Behind a robot's spray guns, four 6 mm tubes and a 3.5 mm earth wire leave a bend sleeve and fan out. They need a guard that also backs up the sleeve's flange.

- Datum: centre of the tool flange; x outward, z up.
- The guard stands on a steel plate whose top is at z -30. The plate is 64 mm wide and ends at x 166. Tubes rise through its 26 mm hole at x 94. It has 5.5 mm holes at y ±25, at x 113 (shared with the sleeve) and x 156.
- The gun mount ends at x 75. In it, four M6 cap screws on a 40 mm circle about the x axis, at 45° to y and z, must stay reachable with a straight 5 mm key.
- Hose drag reaches 50 N.
- Paint and solvent get on it daily; tubes must not chafe.
- Quantity: 100 a year.

Tubes rub on whatever guides them, and solvent rules out many plastics. Acetal is slippery, resists paint solvents and holds a thread, so the guard is milled from an acetal block. Plain acetal would be a hazard here, though: its surface resistance is above 10¹² Ω, so rubbing tubes and wiping can charge it, and a spark can light the solvent vapour. The stock is therefore black conductive acetal, below 10⁹ Ω. Charge leaves it through the steel plate, the plate's screws and the gun mount. The mount is anodised, which insulates, so its designer is asked to leave its M5 threads bare. Once mounted, the guard must measure below 10⁹ Ω to the earth wire.

It measures 96 × 64 × 50 mm and starts 1 mm from the gun mount. A pocket 82 × 38 mm, open at the top, gives the tubes room to turn toward the guns. The floor is 10 mm thick, with a 26 mm hole over the plate's. The pocket's corners have 10 mm radii, so a stout cutter can reach its floor, 40 mm down.

Square edges would chafe the tubes, so the pocket's rim and the lower edge of the guard's hole have a 1.5 mm radius. The upper edge of the guard's hole has 0.8 mm, as only 1 mm of floor lies between it and the pocket's end wall. The plate's hole is no wider than the guard's, so its steel edge lies bare beside the tubes: the plate's designer is asked for a 1.5 mm radius on both edges of that hole.

The side walls are 13 mm thick, to take M5 threads from below at x 113 and 156. The screws hold both the plate and the sleeve's flange.

Four 8 mm holes pass through both end walls in line with the flange screws. A key goes through, but the 10 mm screw heads can't, so loosened screws stay captive.

The model, in OpenSCAD:

```openscad
// Hose block, of black conductive acetal, below 10^9 ohms.

$fn = 96;
eps = 0.01;

PLATE_T = 4.76;
TOOL_PCD = 40;
MOUNT_W = 64;
MOUNT_Z = [-30, 45];
HOSE_BLOCK_X = [76, 172];
HOSE_BLOCK_Z = 20;
SLEEVE_X = 88;
HOSE_AT = 94;
HOSE_HOLE = 26;
KEY_HOLE = 8;
KEY_DEPTH = 18;
TUBE_EDGE = 1.5;  // radii where tubes rub; only 1 of floor lies between the hole and the pocket's end wall
FLOOR_EDGE = 0.8;

BLOCK_R = 6;
POCKET_R = 10;
POCKET_X = [HOSE_AT - HOSE_HOLE / 2 - 1, HOSE_BLOCK_X[1] - 10];
POCKET_Y = [-19, 19];
FLOOR_Z = MOUNT_Z[0] + 10;

SCREW_D = 5;
PITCH = 0.8;
PILOT = 4.2;
DRILL_POINT = 0.3;  // height of a 118 degree point, in diameters

EDGE_STEP = 7.5;  // degrees per facet of a rounded edge

// Widening and height, from the face, of a mouth rounded by r.
function flare(r, a) = [r * (1 - cos(a)), r * (sin(a) - 1)];

module stock() {
    translate([HOSE_BLOCK_X[0], -MOUNT_W / 2, MOUNT_Z[0]])
        linear_extrude(HOSE_BLOCK_Z - MOUNT_Z[0])
            offset(r = BLOCK_R) offset(delta = -BLOCK_R)
                square([HOSE_BLOCK_X[1] - HOSE_BLOCK_X[0], MOUNT_W]);
}

// The hull of one child at each corner centre of the pocket.
module pocket_corners() {
    hull()
        for (x = [POCKET_X[0] + POCKET_R, POCKET_X[1] - POCKET_R],
             y = [POCKET_Y[0] + POCKET_R, POCKET_Y[1] - POCKET_R])
            translate([x, y, 0]) children();
}

module pocket() {
    top = HOSE_BLOCK_Z + eps;
    pocket_corners()
        translate([0, 0, FLOOR_Z]) cylinder(r = POCKET_R, h = top - FLOOR_Z);
    // the pocket's rim, whose radius ends just above the key holes
    for (a = [0 : EDGE_STEP : 90 - EDGE_STEP]) {
        low = [POCKET_R, HOSE_BLOCK_Z] + flare(TUBE_EDGE, a);
        high = [POCKET_R, HOSE_BLOCK_Z] + flare(TUBE_EDGE, a + EDGE_STEP);
        pocket_corners()
            rotate_extrude()
                polygon([[0, low[1]], low, high, [high[0], top], [0, top]]);
    }
}

// The hose's hole, with its lower and upper edges rounded.
module hose_hole() {
    r = HOSE_HOLE / 2;
    translate([HOSE_AT, 0, 0])
        rotate_extrude()
            polygon(concat(
                [[0, MOUNT_Z[0] - eps], [r + TUBE_EDGE, MOUNT_Z[0] - eps]],
                [for (a = [90 : -EDGE_STEP : 0])
                    let (f = flare(TUBE_EDGE, a)) [r + f[0], MOUNT_Z[0] - f[1]]],
                [for (a = [0 : EDGE_STEP : 90])
                    let (f = flare(FLOOR_EDGE, a)) [r + f[0], FLOOR_Z + f[1]]],
                [[r + FLOOR_EDGE, FLOOR_Z + eps], [0, FLOOR_Z + eps]]
            ));
}

// A pair of tapped holes in the underside, for screws that clamp grip.
module tapped(x, length, grip) {
    depth = ceil(length - grip + 1.5 * PITCH);
    deep = depth + 2 * PITCH;
    for (y = [-25, 25])
        translate([x, y, MOUNT_Z[0]])
            rotate_extrude()
                polygon([
                    [0, -eps], [SCREW_D / 2, -eps], [SCREW_D / 2, depth],
                    [PILOT / 2, depth], [PILOT / 2, deep],
                    [0, deep + DRILL_POINT * PILOT]
                ]);
}

// for a key on the four flange screws, which stay captive
module key_holes() {
    for (x = [HOSE_BLOCK_X[1] - KEY_DEPTH, HOSE_BLOCK_X[0] - eps], a = [45 : 90 : 315])
        translate([x, TOOL_PCD / 2 * cos(a), TOOL_PCD / 2 * sin(a)])
            rotate([0, 90, 0])
                cylinder(d = KEY_HOLE, h = KEY_DEPTH + eps);
}

difference() {
    stock();
    pocket();
    hose_hole();
    tapped(156, 16, PLATE_T);
    tapped(SLEEVE_X + 25, 25, PLATE_T + 6);
    key_holes();
}
```
